The nose of a panda-faced robot is a buzzer, 12 mm across, pushed in from the front. Children will press it. Design what it stops against.

Measured from the buzzer's axis:
- Two ribs, each 3 mm thick, stand with inner faces at x ±16.5 mm. Each has a slot 3.3 mm deep front to back and 5.3 mm high, centred 6 mm below the axis. The slots line up with the buzzer's rear end.
- The buzzer's two pins leave its rear at x ±3.8 mm, at axis height. Plugs 2.54 mm square slide onto them from behind and must stay free.
- The ribs need holding at their spacing here.
- Push on the nose: up to 30 N.
- 50 robots a year, one in each.

The plugs take the middle of the buzzer's back, so the stop catches its lower part. A straight bar between the ribs does that, and also spaces them.

It is laser-cut from 3 mm plywood. The body is 33 mm long and 8 mm high. Centred on the slots, its top edge lies 2 mm below the buzzer's axis. That covers the lowest 4 mm of the buzzer and leaves 0.7 mm under the plugs. A higher bar would foul them.

Tabs 5 mm high run through both ribs to 39 mm overall, flush with their outer faces. Their ends are chamfered 0.5 mm to find the slots.

With 30 N at mid-span the moment is 30 × 33/4 = 248 N mm. On 8 × 3²/6 = 12 mm³ that gives 21 MPa, acceptable for plywood with its face grain along the bar.

The model, in CadQuery:

```python
"""Nose bar. Spaces the ribs at the top, and stops the buzzer under its pins.
The origin is the middle of the bar's rear face, 6 mm below the buzzer's axis; y points up, and z forward to the buzzer."""

import cadquery as cq

T = 3  # plywood
TAB_LEAD = 0.5
INNER_X = 19.5  # from the middle to the ribs' outer faces
RIB_GAP = 2 * (INNER_X - T)  # between the ribs
NOSE_BAR_H = 8
NOSE_BAR_TAB = 5

tabs = (
    cq.Workplane("XY")
    .rect(2 * INNER_X, NOSE_BAR_TAB)
    .extrude(T)
    .edges("|Z")
    .chamfer(TAB_LEAD)
)
bar = cq.Workplane("XY").rect(RIB_GAP, NOSE_BAR_H).extrude(T).union(tabs)

result = bar
```
